A 6.1 kg battery is lowered onto a plastic tank's flat top between flights and pushed back the last 7 mm, often in a hurry. This piece protects the tank and guides the battery sideways.

Datum: the axis of the front M5 screw, which carries a latch with its front edge 12 mm ahead; y runs rearward. The battery lies from y = 20 to 252. It is 172 mm wide at its ends and 169 mm between them, with round lower edges. Its front stands on two corner feet, 13.5 mm long, with edges rounded by 2.5 mm. A rear stop is held by M5 screws at x ±52, y 272, and takes its place from this piece by two 6 mm pegs at x ±30, y 265.

The tank's screw positions vary by 1 %. Humps on its top start at x ±88 and leave a gap from y = 88 to 152. The filler neck's foot begins at y = 289. Expect spills and rinsing. We make 100 a year.

Spills and a sliding battery call for metal, and a cut and bent sheet suits 100 a year: 2 mm 5052, anodised.

The flat part is 160 mm wide and runs from y = 10 to 285, just short of the filler neck. The battery is set down 7 mm forward, with the flat soles of its front feet from y = 15.5 to 24: they would miss a plate that began at y = 24 and catch its edge on the way back. On a tank moulded 1 % short the neck's foot begins at y = 286: a plate that ended at y = 288 would reach 2 mm onto it, while this one stays 1 mm clear. A round-ended tab reaches forward under the latch. Its 5.5 mm hole alone places the plate on the tank. The rear screws pass 12 × 6 mm slots that give 3.5 mm each way, while 1 % of 272 mm is 2.7 mm. Two 6.2 mm holes take the stop's pegs, so stop and latch keep their distance whatever the tank does.

Two side rails, 14 mm high, are bent up with a 10° flare, so the battery finds its way down and has about 0.6 mm of play a side. They are 44 mm long and fit between the humps. Eighteen slanted slots lighten the floor.

The part in CadQuery (millimetres):

```python
"""Battery plate. The origin is on its underside, 120 mm behind the front screw's axis; y runs rearward."""

import math
import cadquery as cq

CLEAR = {3: 3.4, 4: 4.5, 5: 5.5}
FLOAT_SLOT = (12, 6)
TRAY_T, TRAY_W, TRAY_Y = 2, 160, (-110, 165)  # from under the feet of a battery set down 7 forward to short of the neck on a tank 1 % short
RAIL_X, RAIL_L, RAIL_H, RAIL_FLARE = 84, 44, 14, 10  # the plate's sides guide the battery down
BATTERY_Y = (-100, 132)
STOP_SCREW = 20
LATCH_FRONT = 12
TRAY_INSERTS, LATCH_AT = [(x, y) for y in (-123, BATTERY_Y[1] + STOP_SCREW) for x in (-52, 52)], (0, BATTERY_Y[0] - STOP_SCREW)
STOP_SCREWS = TRAY_INSERTS[2:]
STOP_PEGS = [(-30, -13), (30, -13)]
STOP_PEG_D = 6


def sin(degrees):
    return math.sin(math.radians(degrees))


def cos(degrees):
    return math.cos(math.radians(degrees))


def tan(degrees):
    return math.tan(math.radians(degrees))


RAIL_BEND = 90 - RAIL_FLARE


def bend(radius, angle):
    """A point on the bend between plate and rail, the angle counted from the plate."""
    return RAIL_X - TRAY_T * tan(RAIL_BEND / 2) + radius * sin(angle), 2 * TRAY_T - radius * cos(angle)


top = (RAIL_X + RAIL_H * tan(RAIL_FLARE), TRAY_T + RAIL_H)
lip = (top[0] + TRAY_T * cos(RAIL_FLARE), top[1] - TRAY_T * sin(RAIL_FLARE))

rail = (
    cq.Workplane("XZ", origin=(0, RAIL_L / 2, 0))
    .moveTo(0, 0)
    .lineTo(*bend(2 * TRAY_T, 0))
    .threePointArc(bend(2 * TRAY_T, RAIL_BEND / 2), bend(2 * TRAY_T, RAIL_BEND))
    .lineTo(*lip)
    .lineTo(*top)
    .lineTo(*bend(TRAY_T, RAIL_BEND))
    .threePointArc(bend(TRAY_T, RAIL_BEND / 2), bend(TRAY_T, 0))
    .lineTo(0, TRAY_T)
    .close()
    .extrude(RAIL_L)
)

plate = (
    cq.Workplane("XY")
    .moveTo(0, sum(TRAY_Y) / 2)
    .rect(TRAY_W, TRAY_Y[1] - TRAY_Y[0])
    .extrude(TRAY_T)
    .edges("|Z")
    .fillet(10)
    .moveTo(0, TRAY_Y[0])  # under the latch
    .slot2D(2 * (TRAY_Y[0] - LATCH_AT[1]) + 2 * LATCH_FRONT - 2, 2 * LATCH_FRONT - 2, 90)
    .extrude(TRAY_T)
    .union(rail)
    .union(rail.mirror("YZ"))
)

for side in (-1, 1):
    plate = (
        plate.pushPoints([(side * 38, y) for y in range(-66, 100, 20)])
        .slot2D(58, 9, side * 25)
        .cutBlind(TRAY_T)
    )

plate = (
    plate.pushPoints([LATCH_AT])  # this hole alone places the plate on the tank
    .circle(CLEAR[5] / 2)
    .cutBlind(TRAY_T)
    .pushPoints(STOP_SCREWS)
    .slot2D(*FLOAT_SLOT, 90)
    .cutBlind(TRAY_T)
    .pushPoints([(x, BATTERY_Y[1] - y) for x, y in STOP_PEGS])
    .circle(STOP_PEG_D / 2 + 0.1)
    .cutBlind(TRAY_T)
)

result = plate
```
